This body carries the rotary axis of a tilting machine table in an oil bath and hangs between a drive flange and an end plate. From the middle of its top face, with the tilt axis along x at z -150: a bearing plate sits in the top (720 across to z -30, 640 to z -62, twelve M12 on 680); a 580 clamp cylinder seats from below at z -217 (twelve M12 on 542) and presses a disc against z -215 with 163 kN; a 615 worm wheel turns at z -143 to -93, its worm along x at y 340, z -118 in a 104 sleeve and a 96 case, with gears at the end plate's side. Flange and plate meet it at x -410 and 410, twelve M16 each; it bears 2,500 kg level and 13,000 N m in tilt, swings within a radius of 500 under coolant, and 20 are needed a year.

Wheel, worm and clamp need a closed room with bosses inside, so I cast the cradle in grey iron round a core, stress-relieve it, mill it all over and grind the bearing well and worm bores. It is a box of 820 x 930 x 300 with side walls of 30 and end walls of 40. Counting the two side walls alone, 40.7 kN of work, faceplate and cradle, midway between bearings 1,210 apart, gives 12.3 kN m and 14 MPa; the box is there for stiffness.

A web 30 thick, inside a round drum, takes the clamp's push. The gears get a separate cored pocket, so they can have their own oil. Chamfers of 25 on the long edges bring the swing to 482, which leaves 18 to the limit. Windows of 78 x 150 in front and rear, each in a shallow recess for a flush plate, open the oil room; the worm's sleeve is reached through the rear one.

The part in CadQuery (millimetres):

```python
"""Cradle.

The housing and the feet named below are those of the tilt axis's casting, which is built round a like rotary unit.
Where a list of plugs, vents or glasses has an entry for each casting, the cradle's is the second.
"""

import math
import cadquery as cq

AXIS_H = 570
PAD_H = 100
HALF = 410  # half width of the housing, half length of the cradle
FOOT = PAD_H - AXIS_H  # the feet, measured from the tilt axis
HOUSING_T = 285
CRADLE_W = 930
CRADLE_H = 300
CRADLE_BEVEL = 25
COVER_D = 580
ACCESS_W, ACCESS_H, ACCESS_T, ACCESS_AT = 118, 190, 4, (-277, -138)
CAP_D = 140
GLASS_Y = -36
BREAK = 0.5
WALL, END_WALL, FOOT_WALL = 30, 40, 55
PLATE_R = 360
PLATE_T = 30
WELL_R = 320
WELL_Z = -62
LEDGE_R = (400, 365)  # the boss under the bearing plate's recess, at the wall and at its foot
WEB_TOP = -185
WEB_Z = -215
WEB_R = 165
DRUM_R = 315
LAND_R = 252
LAND_Z = -217
SPRING_R = 233
PORT_Z = -256
HOME_Y = -60
HOME_Z = -155
ADJUST_AT = (-310, ACCESS_AT[1])  # the cradle's rear window, through which the rotary worm is set
HOIST_M, HOIST_DEPTH, HOIST_BOSS, HOIST_AT = 24, 42, 66, (-90, -CRADLE_H / 2)  # threads for swivel hoist rings of 4 t, and the place of the cradle's
WORM_MODULE = 5
WHEEL_TEETH = 120
WORM_D = 80
WORM_Z = -118
WORM_Y = (WORM_MODULE * WHEEL_TEETH + WORM_D) / 2
MODULE = 2.5
FAST_MODULE, MOTOR_TEETH, LAY_TEETH, FAST_CENTRES = 2, 26, 104, 137.5  # the first stage is helical
HELIX = math.degrees(math.acos(FAST_MODULE * (MOTOR_TEETH + LAY_TEETH) / 2 / FAST_CENTRES))
FLANGE_SEAT = -376
END_BOSS = -346
GUIDE = (-292, -212)
CASE_FRONT = 262
CASE_SEAT = 307
LAY_SEAT = 332
SLEEVE_R = 52
CASE_BORE_R = 48
LAY_BEARING_D = 52
LAY_BEARING_W = 15
LAY_SEAT_D = LAY_BEARING_D + 0.02  # G6: the outer rings slide in
PINION = (377, 407, 432)  # the motor pinion's end, the end of its teeth, its hub
SPIGOT_H = 8
DRIVE_PILOT_R = 100


class Train:
    """One axis's gears: the places (y, z) of worm, layshaft and motor, and the teeth of the second stage."""

    def __init__(self, worm, lay, motor, pinion, gear):
        self.worm, self.lay, self.motor = worm, lay, motor
        self.pinion, self.gear = pinion, gear


def train(side, z, pinion, gear):
    y = WORM_Y - math.sqrt((MODULE * (pinion + gear) / 2) ** 2 - (z - WORM_Z) ** 2)
    return Train((side * WORM_Y, WORM_Z), (side * y, z), (side * (y - FAST_CENTRES), z), pinion, gear)


ROTARY_TRAIN = train(1, -CRADLE_H / 2, 60, 75)  # 4 x 1.25 x 120 = 600
PITCH = {3: 0.5, 4: 0.7, 5: 0.8, 6: 1, 8: 1.25, 10: 1.5, 12: 1.75, 16: 2, 20: 2.5, 24: 3}
UP, DOWN, PLUS_X, MINUS_X, PLUS_Y, MINUS_Y = (0, 0, 1), (0, 0, -1), (1, 0, 0), (-1, 0, 0), (0, 1, 0), (0, -1, 0)


class Holes:
    """A pattern of like holes: their mouths, the way into the metal, the drill and its depth."""

    def __init__(self, at, way, d, depth, through=False, tap=0, thread=0, bore=0, sunk=0, sink=0):
        self.at, self.way, self.d, self.depth, self.through = at, way, d, depth, through
        self.tap, self.thread = tap, thread
        self.bore, self.sunk, self.sink = bore, sunk, sink


def tapped(at, way, m, thread, pitch=None, through=False, **more):
    pitch = pitch or PITCH[m]
    return Holes(at, way, round(m - pitch, 1), thread if through else thread + math.ceil(2.5 * pitch), through, tap=m, thread=thread, **more)


def reamed(at, way, d, depth):
    return Holes(at, way, d, depth, sink=d + 1)


def polar(r, angle):
    return r * math.cos(math.radians(angle)), r * math.sin(math.radians(angle))


def circle(d, count, start=0):
    return [polar(d / 2, start + 360 * k / count) for k in range(count)]


def mirrored(points):
    return [(sx * x, sy * y) for x, y in points for sx in ((1, -1) if x else (1,)) for sy in ((1, -1) if y else (1,))]


def on_z(points, z):
    return [(x, y, z) for x, y in points]


def oil_way(at, way, depth):
    """A thread for a small plug or vent, drilled on into the room behind it"""
    return [tapped([at], way, 12, 14, 1.5), Holes([at], way, 10, depth)]


def on_x(points, x):
    return [(x, y, z) for y, z in points]


def on_y(points, y):
    return [(x, y, z) for x, z in points]


PLATE_BOLTS = circle(680, 12, 15)
CYLINDER_BOLTS = circle(542, 12, 15)
OIL_HOLES = circle(2 * SPRING_R, 8)[:5]
CASE_BOLTS = circle(122, 6, 30)
THRUST_BOLTS = circle(120, 6)
DRIVE_BOLTS_IN, DRIVE_BOLTS_OUT, DRIVE_DOWEL = mirrored([(80, 115), (210, 115)]), mirrored([(330, 115)]), [(-345, 0)]
END_BOLTS, END_DOWELS = [(y, z) for y in (-420, -270, -100, 95, 230, 420) for z in (127, -127)], [(-425, 0), (350, -112)]
ACCESS_BOLTS = mirrored([(ACCESS_W / 2 - 10, ACCESS_H / 2 - 10), (ACCESS_W / 2 - 10, 0)])
HOME_SEAT = HALF - 10


def moved(points, centre):
    return [(centre[0] + x, centre[1] + y) for x, y in points]


def turned(profile):
    """A half section (r, z) revolved about the Z axis."""
    return cq.Workplane("XZ").polyline(profile).close().revolve(360, (0, 0), (0, 1))


def barrel(plane, centre, r, start, end):
    """A cylinder square to the plane, from one station to another."""
    return cq.Workplane(plane).workplane(offset=start).moveTo(*centre).circle(r).extrude(end - start)


def gear_room(rounds, floor):
    """Two discs (centre, radius) joined by their tangents, from the floor to the casting's end."""
    (a, ra), (b, rb) = rounds
    way, spread = math.degrees(math.atan2(b[1] - a[1], b[0] - a[0])), math.degrees(math.acos((ra - rb) / math.dist(a, b)))
    a_start, a_mid, a_end = moved([polar(ra, way + turn) for turn in (spread, 180, -spread)], a)
    b_start, b_mid, b_end = moved([polar(rb, way + turn) for turn in (-spread, 0, spread)], b)
    return (
        cq.Workplane("YZ").workplane(offset=floor)
        .moveTo(*a_end).lineTo(*b_start).threePointArc(b_mid, b_end)
        .lineTo(*a_start).threePointArc(a_mid, a_end).close()
        .extrude(HALF - floor)
    )


def drill(body, *patterns):
    for h in patterns:
        r, end = h.d / 2, -h.depth - (0.5 if h.through else 0)
        profile = [(0, 0)] + ([(h.bore / 2, 0), (h.bore / 2, -h.sunk)] if h.bore else [])
        mouth = (h.tap or h.d) / 2
        profile += [(h.sink / 2, 0), (mouth, mouth - h.sink / 2)] if h.sink else [(mouth, -h.sunk)]
        if h.tap and h.through:
            r = mouth
        elif h.tap:
            profile += [(mouth, -h.thread), (r, -h.thread)]
        profile += [(r, end), (0, end - (0 if h.through else 0.3 * h.d))]
        tool = turned(profile).val()
        out = -cq.Vector(h.way)
        body = body.cut(cq.Compound.makeCompound([tool.moved(cq.Location(cq.Plane(p, normal=out))) for p in h.at]))
    return body


def tip_radius(count, module=MODULE, helix=0):
    return module * (count / 2 / math.cos(math.radians(helix)) + 1)


def gear_rooms(t, extra=0):
    """The gear pocket's two levels: the outline of each, and its floor."""
    return [(((t.worm, tip_radius(t.gear) + 6 + extra), (t.lay, max(tip_radius(t.pinion) + 6, 50) + extra)), LAY_SEAT - 4 - extra),
            (((t.lay, tip_radius(LAY_TEETH, FAST_MODULE, HELIX) + 6 + extra), (t.motor, 45 + extra)), PINION[0] - 17 - extra)]


GUIDE_BOSS_R, GUIDE_RIB = 74, 40


def oil_chamber(room, thick, t):
    """The cored room inside a gear casting, round the bosses that carry bearings, clamp and gears"""
    room = (
        room
        .cut(turned([(0, 0), (LEDGE_R[0], 0), (LEDGE_R[0], -WALL), (LEDGE_R[1], WELL_Z), (0, WELL_Z)]))
        .cut(barrel("XY", (0, 0), DRUM_R, -thick, WEB_TOP))
        .cut(barrel("YZ", t.worm, 85, -HALF, END_BOSS))
        .cut(barrel("YZ", t.worm, GUIDE_BOSS_R, *GUIDE))
        .cut(cq.Workplane(origin=(sum(GUIDE) / 2, WORM_Y + GUIDE_BOSS_R, WORM_Z))  # the rib from the sleeve's guide to the wall
             .box(GUIDE[1] - GUIDE[0], 2 * GUIDE_BOSS_R, GUIDE_RIB))
        .cut(barrel("YZ", t.worm, 92, CASE_FRONT, HALF))
        .cut(barrel("YZ", t.lay, 45, LAY_SEAT - 34, HALF))
        .cut(barrel("YZ", (0, PORT_Z), 26, DRUM_R - 10, HALF))
    )
    for rounds, floor in gear_rooms(t, 20):
        room = room.cut(gear_room(rounds, floor))
    return cq.Workplane(obj=max(room.solids().vals(), key=lambda solid: solid.Volume()))


CASE_RECESS_R, LAY_PAD_R, LAY_RELIEF_R, LAY_RELIEF_DEPTH = 75, 34, 21, LAY_BEARING_W + 2


def seats(body, thick, t):
    """Machines the seats of the rotary unit and its worm into a gear casting."""
    well = [(0, 0), (PLATE_R, 0), (PLATE_R, -PLATE_T), (WELL_R + 1, -PLATE_T), (WELL_R, -PLATE_T - 1), (WELL_R, WELL_Z - 1), (0, WELL_Z - 1)]
    back = [(0, WEB_TOP + 1), (WEB_R, WEB_TOP + 1), (WEB_R, WEB_Z), (LAND_R, WEB_Z), (LAND_R, LAND_Z), (COVER_D / 2, LAND_Z), (COVER_D / 2, 1 - thick), (COVER_D / 2 + 1, -thick), (0, -thick)]
    body = body.cut(turned(well)).cut(turned(back)).union(barrel("YZ", t.lay, LAY_PAD_R, LAY_SEAT - 5, LAY_SEAT))
    for centre, r, start, end in ((t.worm, CAP_D / 2, -HALF, FLANGE_SEAT), (t.worm, SLEEVE_R, -HALF, GUIDE[1] + 1), (t.worm, CASE_BORE_R, CASE_FRONT - 1, HALF),
                                  (t.worm, CASE_RECESS_R, CASE_SEAT, HALF), (t.lay, LAY_SEAT_D / 2, LAY_SEAT - LAY_BEARING_W, HALF), (t.lay, LAY_RELIEF_R, LAY_SEAT - LAY_RELIEF_DEPTH, HALF)):
        body = body.cut(barrel("YZ", centre, r, start, end))
    return body.cut(cq.Solid.makeCone(CAP_D / 2 + BREAK, CAP_D / 2 - BREAK, 2 * BREAK, cq.Vector(-HALF, *t.worm), cq.Vector(PLUS_X)))


WEB_OIL_HOLES = Holes(on_z(OIL_HOLES, WEB_Z), UP, 20, WEB_TOP - WEB_Z, True)


def unit_holes(t):
    return [WEB_OIL_HOLES, tapped(on_z(PLATE_BOLTS, -PLATE_T), DOWN, 12, 21), tapped(on_z(CYLINDER_BOLTS, LAND_Z), UP, 12, WEB_TOP - LAND_Z, through=True),
            tapped(on_x(moved(THRUST_BOLTS, t.worm), FLANGE_SEAT), PLUS_X, 8, 19), tapped(on_x(moved(CASE_BOLTS, t.worm), CASE_SEAT), MINUS_X, 8, 19),
            Holes([(HALF, 0, PORT_Z)], MINUS_X, 18, HALF - COVER_D / 2 + 1, True)]


GLASS_HOLES = (tapped([(-HALF, GLASS_Y, WORM_Z)], PLUS_X, 27, WALL, 2, True),
               tapped([(-150, CRADLE_W / 2, WORM_Z)], MINUS_Y, 27, WALL, 2, True))  # the cradle's
PLUG_HOLES = (tapped([(180, FOOT + FOOT_WALL + 22, 0)], DOWN, 20, WALL, 1.5, True),
              tapped(on_y([(60, -55), (60, 55 - CRADLE_H)], CRADLE_W / 2), MINUS_Y, 20, WALL, 1.5, True))  # drains and the cradle's filler
OIL_X = 380
GEAR_PLUGS = ([oil_way((OIL_X, -320, 0), DOWN, 40), oil_way((OIL_X, -410, 0), DOWN, 75)],
              [oil_way((OIL_X, CRADLE_W / 2, -205), MINUS_Y, 85), oil_way((OIL_X, 175, -CRADLE_H), UP, 36)])  # level and drain
VENTS = ([oil_way((OIL_X, -150, 0), DOWN, 58), oil_way((HALF, 330, -HOUSING_T / 2), MINUS_X, END_WALL + 2)],
         [oil_way((OIL_X, CRADLE_W / 2, -70), MINUS_Y, 42), oil_way((150, CRADLE_W / 2, -55), MINUS_Y, WALL + 2)])  # of the pocket and of the worm's bath
OIL_WAYS = [[holes for way in plugs + vents for holes in way] for plugs, vents in zip(GEAR_PLUGS, VENTS)]


def cradle_chamber():
    inside = (
        cq.Workplane(origin=(0, 0, -CRADLE_H / 2))
        .box(2 * (HALF - END_WALL), CRADLE_W - 2 * WALL, CRADLE_H - 2 * WALL)
        .edges("|Z").fillet(25)
        .faces("|Z").edges().fillet(10)
    )
    return oil_chamber(inside, CRADLE_H, ROTARY_TRAIN).cut(barrel("XZ", HOIST_AT, HOIST_M + 4, -CRADLE_W / 2, HOIST_BOSS - CRADLE_W / 2))


CRADLE_MID = (0, -CRADLE_H / 2)
WINDOW_W, WINDOW_H, WINDOW_R, ACCESS_R = ACCESS_W - 40, ACCESS_H - 40, 12, 6
WINDOWS = [cq.Plane((x, side * CRADLE_W / 2, z), PLUS_X, (0, side, 0)) for side, (x, z) in ((-1, ACCESS_AT), (1, ADJUST_AT))]
CRADLE_HOIST = tapped(on_y([HOIST_AT], CRADLE_W / 2), MINUS_Y, HOIST_M, HOIST_DEPTH)  # with the end plate's, it hangs the cradle with its tilt axis level
CRADLE_HOLES = unit_holes(ROTARY_TRAIN) + OIL_WAYS[1] + [
    GLASS_HOLES[1], PLUG_HOLES[1], tapped(on_x(moved(END_BOLTS, CRADLE_MID), HALF), MINUS_X, 16, 27), reamed(on_x(moved(END_DOWELS, CRADLE_MID), HALF), MINUS_X, 16, 22),
    tapped(on_x(moved(DRIVE_BOLTS_IN + DRIVE_BOLTS_OUT, CRADLE_MID), -HALF), PLUS_X, 16, 27), reamed(on_x(moved(DRIVE_DOWEL, CRADLE_MID), -HALF), PLUS_X, 16, 22),
    *(tapped([w.toWorldCoords(p).toTuple() for p in on_z(ACCESS_BOLTS, -ACCESS_T)], (-w.zDir).toTuple(), 5, 11) for w in WINDOWS), CRADLE_HOIST,
    tapped([(HALF, HOME_Y, HOME_Z)], MINUS_X, 12, END_WALL, 1, True, bore=28, sunk=HALF - HOME_SEAT)]


def cut_windows(body, w, h, r, depth):
    outline = cq.Sketch().rect(w, h).vertices().fillet(r)
    for window in WINDOWS:
        body = body.cut(cq.Workplane(window).placeSketch(outline).extrude(-depth))
    return body


cradle = (
    cq.Workplane(origin=(0, *CRADLE_MID))
    .box(2 * HALF, CRADLE_W, CRADLE_H)
    .edges("|X").chamfer(CRADLE_BEVEL)
    .faces("|X").edges().chamfer(BREAK)
)

# the windows: the covers' recesses with broken edges, then the openings
cradle = cut_windows(cradle, ACCESS_W, ACCESS_H, ACCESS_R, ACCESS_T)
cradle = cradle.faces("<Y or >Y").edges().filter(lambda edge: edge.Length() < ACCESS_H).chamfer(BREAK)
cradle = cut_windows(cradle, WINDOW_W, WINDOW_H, WINDOW_R, WALL + 1)

cradle = cradle.cut(cradle_chamber())
for rounds, floor in gear_rooms(ROTARY_TRAIN):  # the cored pocket of the gears, which has its own oil
    cradle = cradle.cut(gear_room(rounds, floor))

cradle = seats(cradle, CRADLE_H, ROTARY_TRAIN)
cradle = cradle.cut(barrel("YZ", CRADLE_MID, DRIVE_PILOT_R, -HALF, SPIGOT_H + 1 - HALF))
cradle = drill(cradle, *CRADLE_HOLES)

result = cradle
```
